The front half of a humanoid robot's body shell takes the bumps from boxes and bystanders, and the hirer's workshop will want spares. Heights are from the hip axes, depths from the waist axis. It meets the rear half of the shell in the plane of that axis. Behind it stands the trunk's front plate, its face 56 mm ahead, 248 mm wide at the floor and 294 mm at the shoulders, with free access from behind to screws 92 mm either side of the middle at 196 and 338 mm. Computers in a duct fill the middle out to 123.5 mm ahead and 67.5 mm to each side, up to 352 mm. At 405 mm a shoulder hub 50 mm across comes out on each side, from a drive mount 78 mm across, and the arm's bracket turns from 170 mm outward. A cover below ends at 87 mm in a deck with a round opening, 196 mm across, about the waist axis, and the trunk turns over it. A separate collar fills the top round the neck: its front edge lies 112 mm ahead, and it widens to 163 mm at the seam. Cooling air enters through the floor. We build 100 robots a year.

Printing a shell this big for every robot and every spare would cost more than a simple mould, so I mould it in PC-ABS and paint it. The mould has to stay simple, and that decides the shape.

It opens straight to the front. The 88 mm shoulder holes and the 16 mm vents are centred on the seam, so this half has only half of each, open at the edge, and no side cores are needed. The floor and the top slope for draft. The edge stops 0.4 mm before the seam's plane. The wall is an even 3 mm, measured square to the surface. An inside that was only the outer skin made smaller and shifted down would leave about 2 mm on the flanks below the shoulders and about 4 mm on the swells round them, and so uneven a wall can warp.

The floor closes the waist 1.2 mm above the lower cover at the seam and, through its draft, 2.7 mm above it at the front. It is cut out round the trunk's frame and has a half-round inlet of 92 mm radius for the air.

Four bosses end 121 mm ahead of the axis. Solid posts all the way to the plate would sink and warp, so 65 mm steel standoffs bridge the gap, their studs cutting their own threads in the bosses. The screws go in from behind, and none shows in front.

CAD program (CadQuery, mm):

```python
"""Chest."""

import math
import cadquery as cq

SHOULDER_Z = 405
TRUNK_Y, TRUNK_PLATE = 50, 6  # inner faces and thickness of the trunk's two plates
TRUNK_OUT = TRUNK_Y + TRUNK_PLATE
CHEST_STANDOFF = 65
CHEST_SCREWS = [(-92, 196), (92, 196), (-92, 338), (92, 338)]  # x, z
DECK_OPENING = 196
SEAM = 0.8
DRAFT = 1
SLOPE = math.tan(math.radians(DRAFT))
TRUNK_SKIN = [(88, -143, 88, -129, 142, 10, 108, 0.86, 0.62), (150, -149, 87, -134, 138, 10, 104, 0.86, 0.62), (235, -165, 87, -149, 141, 10, 105, 0.86, 0.6),
              (290, -172, 92, -154, 152, 10, 109, 0.86, 0.55), (335, -168, 106, -143, 166, 10, 115, 0.84, 0.52), (365, -159, 128, -119, 168, 10, 118, 0.82, 0.55),
              (390, -146, 151, -84, 167, 10, 114, 0.8, 0.6), (420, -119, 152, -62, 164, 10, 99, 0.8, 0.6), (445, -82, 147, -42, 158, 8, 72, 0.8, 0.6),
              (458, -49, 139, -25, 149, 5, 44, 0.8, 0.6), (464, -18, 122, -9, 130, 2, 17, 0.8, 0.6)]


def both(*corners):
    """The corners of a right half, followed by their mirror images."""
    return [*corners, *((-x, y) for x, y in corners[::-1] if x)]


def even(rows):
    """Rows at even steps, on curves that pass through the given ones and never overshoot them."""
    steps = [math.hypot(b[0] - a[0], max(abs(b[i] - a[i]) for i in (1, 4, 6))) for a, b in zip(rows, rows[1:])]
    rates = [[(v - u) / h for u, v in zip(a, b)] for a, b, h in zip(rows, rows[1:], steps)]
    slopes = [rates[0], *([2 * p * q / (p + q) if p * q > 0 else 0 for p, q in zip(a, b)] for a, b in zip(rates, rates[1:])), rates[-1]]
    out, count = [], 2 * len(rows)
    for i in range(count):
        s, k = i * sum(steps) / (count - 1), 0
        while k < len(steps) - 1 and s > steps[k]:
            s, k = s - steps[k], k + 1
        t, h = s / steps[k], steps[k]
        out.append([(1 + 2 * t) * (1 - t) ** 2 * a + t * (1 - t) ** 2 * h * p + t * t * (3 - 2 * t) * b + t * t * (t - 1) * h * q
                    for a, b, p, q in zip(rows[k], rows[k + 1], slopes[k], slopes[k + 1])])
    return out


def section(z, front, crease_x, crease_y, half, widest, back, full, flank):
    """A crowned front panel between two creases, and one curve round both flanks and the back."""

    def along(poles, t):
        return poles[0] if len(poles) == 1 else along([a + (b - a) * t for a, b in zip(poles, poles[1:])], t)

    side = [cq.Vector(crease_x, crease_y), cq.Vector(half, widest + flank * (crease_y - widest)), cq.Vector(half, widest)]
    rear = [side[-1], cq.Vector(half, widest + full * (back - widest)), cq.Vector(full * half, back), cq.Vector(0, back)]
    points = [along(side, k / 3) for k in range(3)] + [along(rear, k / 4) for k in range(5)]
    points += [cq.Vector(-p.x, p.y) for p in points[-2::-1]]
    panel = [points[-1], cq.Vector(0, 2 * front - crease_y), points[0]]
    return [[p + cq.Vector(0, 0, z) for p in run] for run in ([along(panel, k / 2) for k in range(3)], points)]


def inset(sections, wall):
    """Sections of the room in an even wall, measured square to the skin. Each stays level: it sinks by the skin's mean lean, and its points move in by the rest."""
    out = []
    for i, runs in enumerate(sections):
        below, above = sections[max(i - 1, 0)], sections[min(i + 1, len(sections) - 1)]
        sides = []  # of each run: its level normals, and how far the skin leans out along them on its way up
        for run, low, high in zip(runs, below, above):
            longer = [(run[0] - run[1]) * 3 + run[2], *run, (run[-1] - run[-2]) * 3 + run[-3]]
            normals = [cq.Vector(b.y - a.y, a.x - b.x).normalized() for a, b in zip(longer, longer[2:])]
            sides.append([(n, n.dot(q - p) / (q.z - p.z)) for n, p, q in zip(normals, low, high)])
        leans = [lean for side in sides for _, lean in side]
        sink = -wall * sum(lean / math.hypot(1, lean) for lean in leans) / len(leans)
        moved = []
        for run, own, other in zip(runs, sides, sides[::-1]):
            mates = [other[-1], *own[1:-1], other[0]]  # at a crease the other run's normal counts too
            moved.append([p - (n + m) * ((wall * (math.hypot(1, g) + math.hypot(1, h)) + sink * (g + h)) / 2 / (1 + n.dot(m))) - cq.Vector(0, 0, sink)
                          for p, (n, g), (m, h) in zip(run, own, mates)])
        out.append(moved)
    return out


def skin(rows, wall=0.0):
    """The solid through the rows, or with a wall the room in it."""
    sections = [section(*row) for row in even(rows)]
    if wall:
        sections = inset(sections, wall)
    wires = [cq.Wire.assembleEdges([cq.Edge.makeSpline(run, parameters=list(range(len(run)))) for run in s]) for s in sections]
    return cq.Workplane(obj=cq.Solid.makeLoft(wires))


def cone(x, z, start, end, d):
    """A moulded boss or well along Y, d across at start and wider toward end."""
    length = abs(end - start)
    way = cq.Vector(0, math.copysign(1, end - start), 0)
    return cq.Solid.makeCone(d / 2, d / 2 + length * SLOPE, length, cq.Vector(x, start, z), way)


TRUNK_WALL = 3
SHOULDER_HOLE = 88
COLLAR = both((62, -112), (84, 8.5), (58, 62))
HEM = TRUNK_SKIN[0][0] + 2  # the floor's openings are cut up to 4 above this
SHOULDER_RIM = ((124, 362, 88, 86), (172, 396, 62, 61))  # swells round each shoulder: x, z of the middle, half depth, half height
RIM_FACE = 167.5


def shoulder_rims(wall):
    """The wall is measured square to the swells, which slope most below."""
    run, rise, deeper, higher = (b - a for a, b in zip(*SHOULDER_RIM))
    beside, above, below = (wall * math.hypot(1, lean / run) for lean in (deeper, rise + higher, rise - higher))
    swells = []
    for s in (-1, 1):
        ovals = [
            cq.Wire.makeEllipse(deep - beside, high - (above + below) / 2, cq.Vector(s * x, 0, z + (below - above) / 2),
                                cq.Vector(1, 0, 0), cq.Vector(0, 1, 0))
            for x, z, deep, high in SHOULDER_RIM
        ]
        swells.append(cq.Solid.makeLoft(ovals, True))
    face = RIM_FACE - wall
    limits = (
        cq.Workplane("XY", origin=(0, 0, 280))
        .polyline(both((face - 200 * SLOPE, -100), (face, 0), (face - 200 * SLOPE, 100)))
        .close()
        .extrude(200)
    )
    return cq.Workplane(obj=swells[0]).union(cq.Workplane(obj=swells[1])).intersect(limits)


def trunk_half(wall=0):
    """The solid of the chest, or the room in it. Its floor slides over the deck of the cover below, so the waist opens no gap."""
    top, start, floor = TRUNK_SKIN[-1][0] - 0.2 - wall, wall - SEAM / 2, TRUNK_SKIN[0][0] + 0.2 + wall
    limits = (
        cq.Workplane("YZ", origin=(-200, 0, 0))
        .polyline([(start, floor), (-180, floor + 1.9), (-180, top - 180 * SLOPE), (start, top)])
        .close()
        .extrude(400)
    )
    half = skin(TRUNK_SKIN, wall).union(shoulder_rims(wall)).intersect(limits)
    if wall:
        half = half.faces("<Z").edges("not %LINE").fillet(wall / 2)
    return half


shoulder_holes = cq.Workplane("YZ", origin=(-200, 0, 0)).center(0, SHOULDER_Z).circle(SHOULDER_HOLE / 2).extrude(400)
vents = cq.Workplane("YZ", origin=(-200, 0, 0)).pushPoints([(0, 150), (0, 128)]).circle(8).extrude(400)
collar = (
    cq.Workplane("XY", origin=(0, 0, 410))
    .polyline(COLLAR)
    .close()
    .offset2D(SEAM, "intersection")
    .extrude(90)
    .edges("|Z and (<Y or >Y)")
    .fillet(40 + SEAM)
    .edges("|Z and (<X or >X)")
    .fillet(60 + SEAM)
)
frame_opening = (
    cq.Workplane("XY", origin=(0, 0, 80))
    .polyline(both((125, -TRUNK_OUT - 5), (129, 0), (125, TRUNK_OUT + 5)))  # round the frame
    .close()
    .extrude(HEM + 4 - 80)
)
# In the chest's floor, between the opening in the lower cover's deck and the computers' duct.
air_inlet = cq.Workplane("XY", origin=(0, 0, 80)).circle((DECK_OPENING - 12) / 2).extrude(HEM + 4 - 80)

tops = -TRUNK_OUT - CHEST_STANDOFF
room = trunk_half(TRUNK_WALL)
for x, z in CHEST_SCREWS:
    boss = cq.Workplane(obj=cone(x, z, tops, tops - 35, 8.4))
    hole = cq.Workplane(obj=cone(x, z, tops - 36, tops + 1, 2.1))  # the standoffs cut their own thread
    room = room.cut(boss.cut(hole))

chest = (
    trunk_half()
    .cut(room)
    .cut(shoulder_holes)
    .cut(vents)
    .cut(collar)
    .cut(frame_opening)
    .cut(air_inlet)
)

result = chest
```
